- Insulation between a steel floor and two hollow insulating blocks that stand on it, in a 230 V switch tested at 1,500 V.
- Datum: middle of the first block's outer edge; x along the blocks, y across.
- The blocks are 148 mm wide and cover x 0 to 56 and x 57 to 142. They are open below. The nearest live screw heads are 7.6 mm above their bases.
- Steel posts, 7.1 mm across, rise from the floor into the blocks at x 28, 79.5 and 115.5, each at y ±28.
- The blocks' screws clamp it. Dry air, up to 40 °C.
- One per unit, 3,000 a year.

The air under the live screws already insulates. What is missing is a solid layer that closes the open chambers against the floor. One sheet under both blocks also covers the 1 mm gap between them, which two separate sheets would leave open.

It is vulcanised fibre, 0.5 mm thick: tough enough to be clamped, and easily cut with a steel-rule die. The outline is 142 x 148 mm, the same as the two blocks together, with 2 mm corners.

Six holes of 8.4 mm pass the posts with 0.65 mm all round. The sheet therefore drops over them without being a locating part, and the blocks can find their own place. It needs no fastening, since the blocks trap it.

CAD program (OpenSCAD, mm):

```openscad
// Underlay. Fibre sheet between the floor and the blocks' live screws.
// The brief's datum lies at x = 99, y = 0 here.

$fn = 96;

STANDOFF_ROOM = 8.4;
PITCH = 56;
BETWEEN = [-PITCH / 2, PITCH / 2];
UNDERLAY = 0.5;
BLOCK_W = 148;
LOAD_X = 127;
LOAD_L = 56;
SWITCH_X = 198.5;
SWITCH_L = 85;
SWITCH_SCREW_X = 178.5;
HOOD_SCREW_X = 214.5;
CORNER_R = 2;

FLOOR_STANDOFFS = [for (x = [LOAD_X, SWITCH_SCREW_X, HOOD_SCREW_X], y = BETWEEN) [x, y]];

left = LOAD_X - LOAD_L / 2;
right = SWITCH_X + SWITCH_L / 2;

module underlay() {
    linear_extrude(height = UNDERLAY)
        difference() {
            translate([left, -BLOCK_W / 2])
                offset(r = CORNER_R) offset(delta = -CORNER_R)
                    square([right - left, BLOCK_W]);
            for (p = FLOOR_STANDOFFS)
                translate(p) circle(d = STANDOFF_ROOM);
        }
}

underlay();
```
